Design the insulation that keeps the coils of a small motor off the sharp ends of its steel core. There is one at each end, so 100,000 a year.

The core has 27 teeth, each 4.5 wide, evenly spaced. The slots between them have their floor at radius 31.7. The tooth tips spread from radius 49.4 and end at 51, and magnets spin just outside. Slot liners stand out of the core beside your part, in line with the sides of the teeth.

At one end a flange of 57.2 mm diameter pokes through the middle. The coils are wound tightly round the teeth and over your part, so it must bear the wire's pull. The winding runs at about 115 °C and touches 150 °C for seconds. Room along the axle is short: 1.5 mm at most.

The wire bends over this plate, so it needs thickness more than electrical strength. PET sheet of 1 mm lifts the wire clear of the steel's edge and stays inside the 1.5 allowed. It suits 115 °C; how it stands the short peaks at 150 °C under the wire's pull has to be tested.

The outline is a star cut on a steel-rule die. Its 27 arms are 4.5 wide, exactly the teeth, so the liners run straight along both. The arms end at radius 50, beyond the start of the tips and 1 mm inside the core's edge, clear of the magnets.

The bore is 57.4, which passes the flange with 0.1 a side and leaves a ring 3 mm wide behind the slots. The same plate serves both ends, so there is one die.

CAD program (build123d, mm):

```python
"""End plate."""

import math
from build123d import *

TEETH = 27
TOOTH_PITCH = 360 / TEETH
STATOR_D = 102
TOOTH_W = 4.5
SLOT_FLOOR_R = 31.7
TIP_UNDER = 49.4  # along a tooth, to the underside of its tip
SLOT_MOUTH = 2
PLATE_T = 1
PLATE_R, PLATE_BORE_D = 50, 57.4


def tan(degrees):
    return math.tan(math.radians(degrees))


def slot_corners(mouth=SLOT_MOUTH):
    """A winding slot about +X, from one side of its mouth round to the other."""
    half = TOOTH_PITCH / 2
    floor = Vector(SLOT_FLOOR_R, SLOT_FLOOR_R * tan(half) - TOOTH_W / 2 / math.cos(math.radians(half)))
    under = Vector(TIP_UNDER, -TOOTH_W / 2).rotate(Axis.Z, half)
    throat = Vector(under.X + (under.Y - mouth / 2) * tan(half), mouth / 2)
    side = [(STATOR_D / 2 + 0.5, mouth / 2), (throat.X, throat.Y), (under.X, under.Y), (floor.X, floor.Y)]
    return side + [(x, -y) for x, y in side[::-1]]


def end_plate_corners():
    """The star outline of an end plate: the teeth without their tips."""
    floor = Vector(*slot_corners()[3]).rotate(Axis.Z, -TOOTH_PITCH / 2)
    tooth = [(floor.X, -TOOTH_W / 2), (PLATE_R, -TOOTH_W / 2), (PLATE_R, TOOTH_W / 2), (floor.X, TOOTH_W / 2)]
    return [tuple(Vector(*p).rotate(Axis.Z, 90 + (k + 0.5) * TOOTH_PITCH))[:2] for k in range(TEETH) for p in tooth]


with BuildPart() as plate:
    with BuildSketch():
        Polygon(*end_plate_corners(), align=None)
        Circle(PLATE_BORE_D / 2, mode=Mode.SUBTRACT)
    extrude(amount=PLATE_T)

result = plate.part
```
